A cargo drone's ailerons and rudders are each moved by a pushrod, and this lever joins the rod to the surface. Measure from the hinge axis: the rod's ball link is held by an M2 screw, parallel to the hinge and 20 mm to one side of it, to match the servo's 20 mm arm. The surface is a hollow nylon wedge, but solid round a slot 2.2 mm wide that runs right through it, from 7.9 to 19.1 mm behind the hinge; there it is at most 12 mm thick. The servo can stall at 2.4 N·m, which puts 120 N on the rod, fore and aft. The ball's centre stands 3 mm off the lever's face, and the rudders' rods slope 20° along the hinge, which adds 44 N that way. The lever sits outside in the rain. We need 240 a year.

The lever is flat and loaded mainly in its own plane, so I cut it by laser from 2 mm aluminium 6061-T6, which slides into the 2.2 mm slot with room for glue.

- **Tab:** 11 mm long, from 8 to 19 mm behind the hinge. It reaches 6.5 mm past the hinge line on the far side, so it passes through the whole surface and bonds over the slot's full depth.
- **Arm:** it leans forward from the tab to bring the screw level with the hinge, 20 mm out. Arm and servo then turn by equal angles.
- **Strength:** the neck is 7.6 mm wide. At stall it bears 120 x 9.3 / (2 x 7.6² / 6) = 58 MPa in the lever's plane. The ball sits 4 mm from the middle of the plate, which adds up to 120 x 4 / (7.6 x 2² / 6) = 95 MPa, so 153 in all. On the rudders the sloping rod loads the 11 mm tab most: reckoned right down to the hinge line, it bears 120 x 20 / (2 x 11² / 6) + 44 x 20 / (11 x 2² / 6) = 180 MPa. Both stay below the yield of about 275.
- **Screw:** the hole is tapped M2 in the plate itself, so there is no nut to lose.

The outer corners are rounded to 3 mm. Paint keeps the weather off.

The model, in FreeCAD:

```python
"""Horn. Lies flat about Z = 0, with the hinge at its origin and the link's screw on +Y."""

import FreeCAD as App
import Part
from FreeCAD import Vector

HORN, HORN_THICK, HORN_TAB = 20, 2, (8, 19)

z = -HORN_THICK / 2
points = [(-HORN_TAB[1], -6.5), (-HORN_TAB[0], -6.5), (-HORN_TAB[0], 8), (6, HORN - 1), (0, HORN + 6), (-HORN_TAB[1], 8)]
outline = Part.makePolygon([Vector(x, y, z) for x, y in points + points[:1]])
horn = Part.Face(outline).extrude(Vector(0, 0, HORN_THICK))

# The upright edges at the screw's end
corners = [e for e in horn.Edges if e.BoundBox.ZLength > HORN_THICK / 2 and e.CenterOfMass.y > 15]
horn = horn.makeFillet(3, corners)

horn = horn.cut(Part.makeCylinder(1, HORN_THICK + 2, Vector(0, HORN, z - 1)))  # M2

result = horn
Part.show(result)
```
